This cap closes the front of a servo motor round its shaft, holds the front bearing in place and carries the shaft seal. Depths are measured rearward from the motor's mounting face.
- Sits in an 83 mm bore of the front bracket, whose floor is at 9 mm; the joint must keep out dust, and water 1 m deep for half an hour (IP67).
- Bearing: outer ring 55 mm across, front face at 10.5 mm, in a seat that opens at 9 mm. The ring must be clamped without play, against up to 286 N forwards.
- Seal: 30 x 45 x 7 mm, pressed in from the front after assembly.
- A circlip on the 30 mm shaft holds the bearing's inner ring, from 9 to 10.5 mm. It goes in through the cap before the seal, spread to about 40 mm across its lugs, and then turns with the shaft.
- Three M3 screws come from inside the motor, on a 71 mm circle at 66°, 186° and 306°. Their tips reach forward to 3 mm.
- A pulley may be pushed against the shaft's collar, 4 mm in front of the face, and must not touch the cap.
- 10,000 a year.

Pockets, ribs and bosses come free in a die casting, so the cap is A380, turned only where it fits something. Its nose enters the bearing seat and presses on the outer ring. The back stands 0.25 mm clear of the bracket's floor, so the screws load the bearing and not the casting.

The screws come from behind and their holes must not break through to the wet side. Each has a boss at the back and a rib in front. The thread is 6.8 mm deep, and the rib leaves about 2.5 mm of metal ahead of the drill's tip. Between the ribs the wall is 3 mm.

The seal goes into a 45 mm seat behind a wider mouth and stops against a 42 mm ledge at 8.5 mm. An O-ring in the rim, squeezed by a fifth, seals the bracket's bore. The foremost face is at -3 mm, which leaves a pulley 1 mm.

The model, in CadQuery:

```python
"""Bearing cap. Bare die casting; clamps the front bearing and carries the seal. z = 0 is the mounting face."""

import math
import cadquery as cq

SLIP = 0.04  # comes off a spigot's diameter
LEAD_IN = 0.5
DRAFT = 1.5
CORE_DRAFT = 3
PITCH = {2.5: 0.45, 3: 0.5, 4: 0.7, 5: 0.8}
GROOVE_W = 2
GROOVE_DEPTH = 1.2
CAP_D, CAP_FACE_Z, CAP_HUB_D, CAP_HUB_Z = 83, -2, 56, -3
CAP_POCKET_D, CAP_POCKET_Z, CAP_RIB_W, CAP_RIB_TURN = 75, -0.5, 7.5, 66
CAP_MOUTH_D, CAP_MOUTH_Z = 49, 1
CAP_SEAT_Z, CAP_GROOVE_Z, CAP_SCREW_PCD, CAP_THREAD, CAP_BOSS_D = 9, 3.5, 71, 6.8, 7.5
CAP_NIP = 0.25  # the cap's back stands clear of the bracket, so that its screws clamp the bearing's outer ring
CAP_BACK_Z = CAP_SEAT_Z - CAP_NIP
SEAL_D = 45
SEAL_W = 7
SEAL_Z = 1.5
SEAL_STOP_D = 42
SEAL_STOP_T = 1.3
FRONT_BEARING = (30, 55, 13, 38)
FRONT_BEARING_Z = 10.5
FRONT_STOP_D = 49


def polar(d, turn):
    """The point on a circle of diameter d."""
    return d / 2 * math.cos(math.radians(turn)), d / 2 * math.sin(math.radians(turn))


def ring_of(d, count, turn=0):
    return [polar(d, turn + 360 * k / count) for k in range(count)]


def lean(height, angle=DRAFT):
    """What a drafted wall loses over its height."""
    return height * math.tan(math.radians(angle))


CAP_HOLES = ring_of(CAP_SCREW_PCD, 3, CAP_RIB_TURN)


def outline(points):
    """A closed sketch through points; a third number rounds that corner."""
    corners = [p[:2] for p in points]
    flat = cq.Sketch().polygon(corners + corners[:1])
    for x, y, radius in (p for p in points if len(p) == 3):
        flat = flat.reset().vertices(cq.selectors.NearestToPointSelector((x, y, 0))).fillet(radius)
    return flat.reset()


def turned(points):
    """Half a section as (radius, z), revolved about z."""
    return cq.Workplane("XZ").placeSketch(outline(points)).revolve(360, (0, 0, 0), (0, 1, 0))


def o_ring_groove(d, z):
    """The groove from z rearward in a spigot of diameter d."""
    floor = d / 2 - GROOVE_DEPTH
    return turned([(floor, z), (d / 2, z), (d / 2, z + GROOVE_W), (floor, z + GROOVE_W)])


def drilled_depth(d, thread):
    """How deep a blind tapped hole is drilled."""
    return thread + 2 * PITCH[d]


def tapped(d, thread):
    """A blind tapped hole from z = 0 downward."""
    core, deep = (d - PITCH[d]) / 2, drilled_depth(d, thread)
    return turned([(0, 0), (0, -deep - lean(core, 20)), (core, -deep), (core, -thread), (d / 2, -thread), (d / 2, 0)])


rim, hub, pocket, nose = (CAP_D - SLIP) / 2, CAP_HUB_D / 2, CAP_POCKET_D / 2, (FRONT_BEARING[1] - SLIP) / 2
stop, back, slope = SEAL_Z + SEAL_W, CAP_POCKET_Z + 3, 0.5

cap = turned([
    (CAP_MOUTH_D / 2, CAP_HUB_Z), (hub, CAP_HUB_Z, 0.5), (hub + slope, CAP_FACE_Z),
    (rim - LEAD_IN, CAP_FACE_Z), (rim, CAP_FACE_Z + LEAD_IN), (rim, CAP_BACK_Z - LEAD_IN), (rim - LEAD_IN, CAP_BACK_Z),
    (pocket + lean(CAP_BACK_Z - back, CORE_DRAFT), CAP_BACK_Z), (pocket, back, 1),
    (nose + 1 + lean(CAP_BACK_Z - back, CORE_DRAFT), back, 1), (nose + 1, CAP_BACK_Z), (nose, CAP_BACK_Z),
    (nose, FRONT_BEARING_Z - 0.3), (nose - 0.3, FRONT_BEARING_Z), (FRONT_STOP_D / 2, FRONT_BEARING_Z),
    (FRONT_STOP_D / 2, stop + SEAL_STOP_T), (SEAL_STOP_D / 2, stop + SEAL_STOP_T), (SEAL_STOP_D / 2, stop), (SEAL_D / 2, stop),
    (SEAL_D / 2, CAP_MOUTH_Z + 2 * LEAD_IN), (SEAL_D / 2 + LEAD_IN, CAP_MOUTH_Z), (CAP_MOUTH_D / 2, CAP_MOUTH_Z)])

# the pockets are drawn with a rib on +x, then turned into place
flat = cq.Sketch().circle(pocket).circle(hub + slope, mode="s")
for turn in (0, 120, 240):
    flat = flat.push([polar(hub + pocket, turn)]).rect(hub, CAP_RIB_W, turn, mode="s").reset()
flat = flat.vertices().fillet(1.3).reset()
pockets = (
    cq.Workplane("XY", origin=(0, 0, CAP_FACE_Z))
    .placeSketch(flat)
    .extrude(CAP_POCKET_Z - CAP_FACE_Z, taper=15)
    .edges(">Z")
    .fillet(0.6)
    .rotate((0, 0, 0), (0, 0, 1), CAP_RIB_TURN)
)

bosses = (  # a screw boss behind each rib
    cq.Workplane("XY", origin=(0, 0, back - 1))
    .pushPoints(CAP_HOLES)
    .circle(CAP_BOSS_D / 2 + 0.5)
    .extrude(CAP_BACK_Z - back + 1, taper=CORE_DRAFT)
)

cap = cap.cut(pockets).union(bosses).cut(o_ring_groove(CAP_D, CAP_GROOVE_Z))
for x, y in CAP_HOLES:
    cap = cap.cut(tapped(3, CAP_THREAD).translate((x, y, CAP_BACK_Z)))

result = cap
```
